Four small boxes, wrapped like thermal-blanketed equipment, sit on the gold telescope tube of an exhibition satellite. Each fills a gap between two slanting struts.

- The seat is the film-covered tube, 189.6 mm in diameter.
- Two 4.5 mm holes in the tube lie on a line along its axis, 35 mm apart. They go through 0.3 mm of film, whose own holes are 8 mm, and a 3.5 mm wall. Nothing may show inside the tube.
- Measured from the rear hole, the struts leave 31 mm to each side of that line at 20 mm behind it, and 11 mm at 56 mm ahead. The gap narrows evenly between.
- The box should look soft-edged and match the gold film.
- It carries no load beyond dusting. With four on each satellite, 24 are needed a year.

The gap narrows toward the front, so the box does too: from 42 mm wide at its rear to 17 mm at its front, over 75 mm, measured on the film. That fills the gap yet stays clear of the struts. The sides and ends lean inward toward the top, and the outer edges are rounded by 2.5 mm, which gives the look of a blanket pulled over equipment.

The underside is hollowed to the tube's 94.8 mm radius so that it lies on the film without a visible gap. The top stands 17 mm above it. A curved seat under leaning sides is slow to mill, while resin printing forms it in one go with a surface smooth enough for gold paint.

Two 4 mm pegs, 35 mm apart, set place and direction at once. They stand out 3.3 mm: through the film and 3 mm into the wall, 0.5 mm short of the inside. The holes are open to the inside, though, where a bare or gold end would show as a 4 mm spot. So the pegs' ends are painted black, like the inside of the tube, before the box is glued on. The film's wide holes let adhesive reach the tube itself. The adhesive is black too, since it can show in the 0.25 mm gap round each peg.

The part in CadQuery (millimetres):

```python
"""Equipment box. A blanket-covered box that sits on the barrel between two struts.

The origin is on the barrel's axis, 20 mm behind the rear hole; x points outward along the pegs, z to the front.
"""

import cadquery as cq

BARREL_D = 189
WRAP_T = 0.3
PEG_D = 4
PEG_L = 3.6  # the ends are painted black, as the holes are open to the tube's inside
BOX_L = 76
BOX_TOP = 112
BOX_REAR_HALF, BOX_FRONT_HALF, BOX_DRAFT, BOX_FILLET = 21, 9, 5, 2.5
BOX_PEGS = (20, 55)
EDGE = 0.3


def outline(inset):
    """Corners of the box's outline, drawn in by the inset."""
    return [(inset - BOX_REAR_HALF, inset), (BOX_REAR_HALF - inset, inset),
            (BOX_FRONT_HALF - inset / 2, BOX_L - inset), (inset / 2 - BOX_FRONT_HALF, BOX_L - inset)]


seat = BARREL_D / 2 + WRAP_T

pins = (
    cq.Workplane("YZ", origin=(seat + WRAP_T - PEG_L, 0, 0))
    .pushPoints([(0, z) for z in BOX_PEGS])
    .circle(PEG_D / 2)
    .extrude(PEG_L)
    .faces("<X")
    .edges()
    .chamfer(EDGE)
)

box = (
    cq.Workplane("YZ", origin=(seat - 3, 0, 0))
    .polyline(outline(0))
    .close()
    .workplane(offset=BOX_TOP - (seat - 3))
    .polyline(outline(BOX_DRAFT))
    .close()
    .loft(ruled=True)
    .edges("not <X")
    .fillet(BOX_FILLET)
    .cut(cq.Workplane("XY").circle(seat).extrude(BOX_L))
    .union(pins)
)

result = box
```
